A landing-gear strut of 16 mm carbon tube meets the underside of a drone's 3 mm hub plate, leaning out 24° from vertical. Take the point where its axis meets the plate as datum. The plate has 3.4 mm holes 17.5 mm outboard, 21 mm to either side, and one 16.5 mm inboard. The strut ends 5 mm down its axis and has a 3.4 mm cross hole 15.5 mm down, in the plane of the lean, for an M3 bolt; on the outboard side the plate leaves no room for a spanner on its 5.5 mm nut. Standing, the foot pushes up with 14.7 N, 129 mm outboard, and landings bring several times that. The gear gets wet on grass. Each year takes 1,200.

The foot's push makes 1.9 N m at the plate, and it tries to pull the inboard bolt down: about the flange's outer edge, 14.7 N × 107.5 mm / 38 mm is about 42 N. A 3 mm five-sided flange spreads the three bolts for it. At 1,200 a year I mould it in glass-filled nylon, which doesn't corrode in wet grass.

The barrel takes 20 mm of strut with walls of about 2 mm, and 3 mm ribs to either side stiffen it into the flange. The mould pulls along the strut. That leaves 0.6° of draft in the seat, so it is bored parallel to 16.05 mm, and the bolt holes are drilled in a jig. The wedge above the strut is cored out to avoid a thick lump.

Flat pads give the cross bolt a seat. Two ribs 5.7 mm apart hold its nut, so no spanner is needed there.

CAD program (build123d, mm):

```python
"""Leg socket: origin on the datum, z up the strut, x outboard, so the plate lies tilted by 24°."""

from math import cos, radians, tan
from build123d import *

M3_CLEAR = 3.4
DRAFT = 1
DECK_Z = 304
BOTTOM_T = 3                # it carries the legs; 2 would do in carbon
CHEEK_EDGE = 0.5
TUBE_WALL = 1
TUBE_PLAY = 0.05
SPLAY = 24
STRUT_D, STRUT_L = 16, 298
SLEEVE_D = 21
SKID_Z = SLEEVE_D / 2
LEG_L = (DECK_Z - BOTTOM_T - SKID_Z) / cos(radians(SPLAY))
CLAMP_D = 20
TEE_SEAT = 15
NUT_TRAP = 5.7
LEG_SOCKET_L, LEG_RIB_T, LEG_RIB_OUT, LEG_DRAFT = 25, 3, 17, 0.6
STRUT_BOLT_Z, LEG_PAD_X, LEG_PAD_W = -15.5, 10.2, 7  # bolt through socket and strut, and the flats that it bears on
NUT_RIB_T, NUT_RIB_OUT, NUT_RIB_Z = 2, 14, -19  # two ribs hold its nut, where the plate leaves a spanner no room
LEG_SEAT = LEG_L - TEE_SEAT - STRUT_L
LEG_FLANGE = [(21.5, -27.5), (21.5, 27.5), (-6, 19.5), (-23, 0), (-6, -19.5)]
LEG_FLANGE_T, LEG_FLANGE_R = 3, 4
LEG_BOLTS = ((17.5, 21), (17.5, -21), (-16.5, 0))  # the last is the inboard one
UP = (Align.CENTER, Align.CENTER, Align.MIN)
DOWN = (Align.CENTER, Align.CENTER, Align.MAX)


def leg_socket_core():
    """The strut's seat as moulded."""
    slope, mouth, depth = tan(radians(LEG_DRAFT)), (STRUT_D - TUBE_PLAY) / 2, LEG_SOCKET_L - LEG_SEAT
    with BuildPart() as core:
        with Locations((0, 0, -LEG_SOCKET_L)):
            Cone(mouth, mouth - slope * depth, depth, align=UP)
            Cone(STRUT_D / 2 + CHEEK_EDGE, STRUT_D / 2 - CHEEK_EDGE, 2 * CHEEK_EDGE, align=UP)
    return core.part


def leg_socket_hollow():
    """Cores out the wedge between the strut's seat and the plate."""
    with BuildPart() as hollow:
        with BuildSketch(Plane.XY.offset(-LEG_SEAT)):
            Circle(STRUT_D / 2 - 2 * TUBE_WALL)
        extrude(amount=2 * LEG_SEAT, taper=-DRAFT)
    return hollow.part


LEG_FACE = Plane.XY.rotated((0, SPLAY, 0))  # the plate's underside, as the leg socket sees it
machined = True

with BuildPart() as socket:
    with BuildSketch(Plane.XY.offset(-LEG_SOCKET_L)):
        Circle(CLAMP_D / 2)
        RectangleRounded(2 * LEG_PAD_X, LEG_PAD_W, 1)
        RectangleRounded(LEG_RIB_T, 2 * LEG_RIB_OUT, 1)
    extrude(amount=LEG_SOCKET_L + CLAMP_D / 2, taper=-LEG_DRAFT)
    with BuildSketch(Plane.XY.offset(NUT_RIB_Z)), GridLocations(0, NUT_TRAP + NUT_RIB_T, 1, 2):
        RectangleRounded(NUT_RIB_OUT, NUT_RIB_T, 0.5, align=(Align.MIN, Align.CENTER))
    extrude(amount=-NUT_RIB_Z, taper=-LEG_DRAFT)
    split(bisect_by=LEG_FACE.offset(-LEG_FLANGE_T / 2), keep=Keep.BOTTOM)
    with BuildSketch(LEG_FACE) as flange:
        Polygon(*LEG_FLANGE, align=None)
        fillet(flange.vertices(), LEG_FLANGE_R)
    with BuildSketch(Plane((0, 0, -LEG_FLANGE_T / cos(radians(SPLAY))), LEG_FACE.x_dir, LEG_FACE.z_dir)):
        add(flange.sketch_local)
        offset(amount=-LEG_FLANGE_T * tan(radians(2 * DRAFT)))
    loft(ruled=True)
    add(leg_socket_core(), mode=Mode.SUBTRACT)
    add(leg_socket_hollow(), mode=Mode.SUBTRACT)
    if machined:  # the seat is bored parallel for a close sliding fit, and the bolt holes are drilled
        with Locations((0, 0, -LEG_SEAT)):
            Cylinder((STRUT_D + TUBE_PLAY) / 2, LEG_SOCKET_L, align=DOWN, mode=Mode.SUBTRACT)
        with Locations(LEG_FACE), Locations(*LEG_BOLTS):
            Hole(M3_CLEAR / 2, LEG_FLANGE_T + 1)
        with Locations(Plane.YZ), Locations((0, STRUT_BOLT_Z)):
            Cylinder(M3_CLEAR / 2, 2 * NUT_RIB_OUT, mode=Mode.SUBTRACT)

result = socket.part
```
